The lid of a pool robot swings up on two of these parts. The pivots lie hidden under the fixed front panel. Datum: the pivot, with y forward and z up, lid shut.

- A 4 mm steel pin in two cheeks, 4.8 mm apart.
- The fixed panel above ends in an edge 30.8 mm from the pivot, and the lid begins right behind it. The part must pass round that edge through the whole swing.
- The lid has two screw bosses facing down at z = -9, at y = -52 and -74, for 3.5 mm tapping screws.
- The lid opens 115°. There the part must meet a fixed pad, whose underside is 9.5 mm above the pivot, centred 27 mm behind it.
- Load: 20 N on the open lid's edge, 233 mm from the pivot, shared by two.
- Chlorinated water, no grease.
- 40,000 a year.

The part has to leave from under a fixed edge and never touch it, so its neck is an arc about the pivot. Of 37.5 mm radius and 11 mm wide, it has its inner side at 32 mm, and it slides past the edge 1.2 mm clear at every angle.

From the arc's end a straight spoke leads back to the pivot. It stands so that after 115° it points backward, 8° above level, and its upper side then meets the pad.

Acetal runs on the steel pin without grease; the bore is 4.24 mm. The arm is 4 mm thick, which leaves 0.4 mm to each cheek. Half of 20 N × 233 mm is 2.3 N m, and in a section of 4 × 11 that is 29 MPa, a little under half of what the material bears.

Under the lid the arm widens to a foot of 12 mm. It is a channel, open below, with a 3.5 mm top against the bosses and the two screw heads inside it.

The part in CadQuery (millimetres):

```python
"""Hinge arm. About its pivot, in the robot's directions."""

import math
import cadquery as cq

PIN_DRAFT = 0.6
CLEAR = {4.2: 4.6, 3.5: 3.9, 2.9: 3.3}
HINGE_Y = 26
HINGE_Z = 261
HINGE_PIN = 4
LID_OPEN = 115  # past centre, so that it stays up on a slope of 10 degrees
ARM, ARM_R, ARM_W, ARM_STOP = 4, 37.5, 11, 172  # thickness, swan neck's radius and width, angle of its spoke when open
ARM_SCREWS, ARM_SEAT_Z, ARM_FOOT = (-26, -48), 252, 3.5


def polar(radius, angle, centre=(0, 0)):
    return centre[0] + radius * math.cos(math.radians(angle)), centre[1] + radius * math.sin(math.radians(angle))


def arm_hollows():
    floor, front, back = ARM_SEAT_Z - HINGE_Z - ARM_FOOT, -ARM_R - 3, ARM_SCREWS[-1] - HINGE_Y - 10
    channel = (
        cq.Workplane(cq.Plane((0, (front + back) / 2, floor), (1, 0, 0), (0, 0, -1)))
        .placeSketch(cq.Sketch().rect(7.6, front - back).vertices().fillet(2))
        .extrude(60, taper=-PIN_DRAFT)
    )
    holes = (
        cq.Workplane("XY", origin=(0, 0, floor))
        .pushPoints([(0, y - HINGE_Y) for y in ARM_SCREWS])
        .circle(CLEAR[3.5] / 2)
        .extrude(ARM_FOOT)
    )
    return channel, holes


spoke, seat, end = ARM_STOP + LID_OPEN, ARM_SEAT_Z - HINGE_Z, ARM_SCREWS[-1] - HINGE_Y - 5
start = 180 + math.degrees(math.asin((ARM_W / 2 - seat) / ARM_R))
middle = (start + spoke) / 2
inner, outer = ARM_R - ARM_W / 2, ARM_R + ARM_W / 2

neck = (
    cq.Workplane("YZ")
    .moveTo(*polar(outer, start))
    .threePointArc(polar(outer, middle), polar(outer, spoke))
    .threePointArc(polar(ARM_W / 2, spoke + 90, polar(ARM_R, spoke)), polar(inner, spoke))
    .threePointArc(polar(inner, middle), polar(inner, start))
    .threePointArc(polar(ARM_W / 2, start - 90, polar(ARM_R, start)), polar(outer, start))
    .close()
    .extrude(ARM / 2, both=True)
)
arm = (
    neck
    .union(
        cq.Workplane("YZ")
        .pushPoints([polar(ARM_R / 2, spoke)])
        .slot2D(ARM_R + ARM_W - 0.01, ARM_W - 0.01, spoke)
        .extrude(ARM / 2, both=True)
    )
    .union(cq.Workplane("YZ").circle(ARM_W / 2 + 0.3).extrude(ARM / 2, both=True))
    .cut(cq.Workplane("YZ").circle(HINGE_PIN / 2 + 0.12).extrude(ARM, both=True))
)

# the foot is a channel, with the screws' heads in it
foot = (
    cq.Workplane("YZ")
    .center((end - ARM_R) / 2, seat - ARM_W / 2)
    .rect(-end - ARM_R, ARM_W)
    .extrude(6, taper=PIN_DRAFT)
)
arm = arm.union(foot).union(foot.mirror("YZ"))
for hollow in arm_hollows():
    arm = arm.cut(hollow)

result = arm
```
